A robot carriage that overruns its track hits two hydraulic buffers at the bed's end. Your piece holds them. Heights are from the floor, widths from the bed's centreline.

- Buffers: at ±470, height 354, on the bed's side of your piece. Each is held by a plug from outside, with a 30 mm spigot and a 52 mm head.
- Force: 29 kN from each buffer at once, pushing away from the bed.
- Bed: its side beams end flush, from 345 to 545 out and from 60 to 260 high. Outside them stand 20 mm lugs, out to 612, with 17.5 mm holes for M16 at ±580, heights 88, 158 and 228.
- Drain: between the side beams a 100 mm square tube lies across the bed's end, flush with it, from 60 to 160 high. What is spilt on the bed's pans gathers behind your piece, in the groove over the tube's rounded top edge (12 mm radius), and must get out.

It works indoors. We need 80 a year.

The buffers sit 126 mm above the top screws, so the plate is a short cantilever: 29 kN × 126 mm = 3.65 kN m a side. Spread over about 250 mm of width, a 20 mm plate sees 3.65 kN m / 16,700 mm³ = 220 MPa. The screws also stand 110 mm outside the buffers. If they only hinge the plate, it bows crosswise as well: 29 kN × 110 mm = 3.19 kN m over its height of 343 mm, or 3.19 kN m / 22,900 mm³ = 140 MPa. The two bend it opposite ways, so they add up to √(220² + 140² + 220 × 140) = 314 MPa. S235 yields at 225 MPa in this thickness, so I take S355, which yields at 345 MPa and leaves about 10%.

The outline is plasma cut. It is 1,224 wide up to a height of 264, to cover the lugs, and 1,090 from there up to 398, round the buffers. Six M16 threads go through the full 20 mm, so the bolts come in from the lug side and need no nuts.

If the plate tips about the beams' lower edge, the top bolt takes about 37 kN, well within an M16 of class 8.8. The buffer holes are 30.5, for the plugs' spigots. Two slots, 12 wide and 22 high, are milled through at ±190, from 135 to 157 high. They drain the groove over the cross tube, whose bottom is at 148.

The part in FreeCAD (millimetres):

```python
"""End plate, lying on its bed side: x across from the bed's centreline, y up from the floor, z away from the bed."""

import math

import FreeCAD as App
import Part
from FreeCAD import Vector


def row(count, pitch):
    return [pitch * (k - (count - 1) / 2) for k in range(count)]


def grid(us, vs):
    return [(u, v) for u in us for v in vs]


def shifted(spots, by):
    return [(u + by[0], v + by[1]) for u, v in spots]


def both_halves(half):
    return [*half, *((-p[0], *p[1:]) for p in reversed(half))]


BED_SIDE = 545
BED_UNDER = 60
LUG_SPOTS = grid([35], [28, 98, 168])
END_PLATE, END = 20, both_halves([(612, 55, 8), (612, 264, 10), (545, 264, 10), (545, 398, 10)])
RAIL_X, BUFFER_LEVEL = 470, 354
# Spots and diameter
END_HOLES = both_halves(shifted(LUG_SPOTS, (BED_SIDE, BED_UNDER))), 16
END_BUFFER_HOLES = grid(row(2, 2 * RAIL_X), [BUFFER_LEVEL]), 30.5
END_DRAINS, END_DRAIN = grid(row(2, 380), [146]), (12, 22)


def rounded_path(points):
    """Closed lines through (u, v, corner radius)."""
    corners = []
    for k, (u, v, r) in enumerate(points):
        here = Vector(u, v, 0)
        a, b = (Vector(q[0], q[1], 0) - here for q in (points[k - 1], points[(k + 1) % len(points)]))
        a.normalize()
        b.normalize()
        half = math.acos(a.dot(b)) / 2
        inward = a + b
        inward.normalize()
        corners.append((here + a * (r / math.tan(half)), here + inward * (r / math.sin(half) - r), here + b * (r / math.tan(half))))
    edges = []
    for k, (start, middle, end) in enumerate(corners):
        edges.append(Part.Arc(start, middle, end).toShape())
        onward = corners[(k + 1) % len(corners)][0]
        edges.append(Part.LineSegment(end, onward).toShape())
    return edges


def slab(edges, height):
    """Extrudes a closed outline upwards from the XY plane."""
    return Part.Face(Part.Wire(edges)).extrude(Vector(0, 0, height))


def upright_slot(x, y, width, length):
    r = width / 2
    h = length / 2 - r
    return [
        Part.Arc(Vector(x + r, y + h, 0), Vector(x, y + h + r, 0), Vector(x - r, y + h, 0)).toShape(),
        Part.LineSegment(Vector(x - r, y + h, 0), Vector(x - r, y - h, 0)).toShape(),
        Part.Arc(Vector(x - r, y - h, 0), Vector(x, y - h - r, 0), Vector(x + r, y - h, 0)).toShape(),
        Part.LineSegment(Vector(x + r, y - h, 0), Vector(x + r, y + h, 0)).toShape(),
    ]


def bore(*sets):
    """Drills for sets of through holes."""
    return [Part.makeCylinder(d / 2, END_PLATE, Vector(x, y, 0)) for spots, d in sets for x, y in spots]


def make_end_plate():
    end = slab(rounded_path(END), END_PLATE)
    drains = [slab(upright_slot(x, y, *END_DRAIN), END_PLATE) for x, y in END_DRAINS]
    return end.cut(drains + bore(END_HOLES, END_BUFFER_HOLES))


result = make_end_plate()
Part.show(result)
```
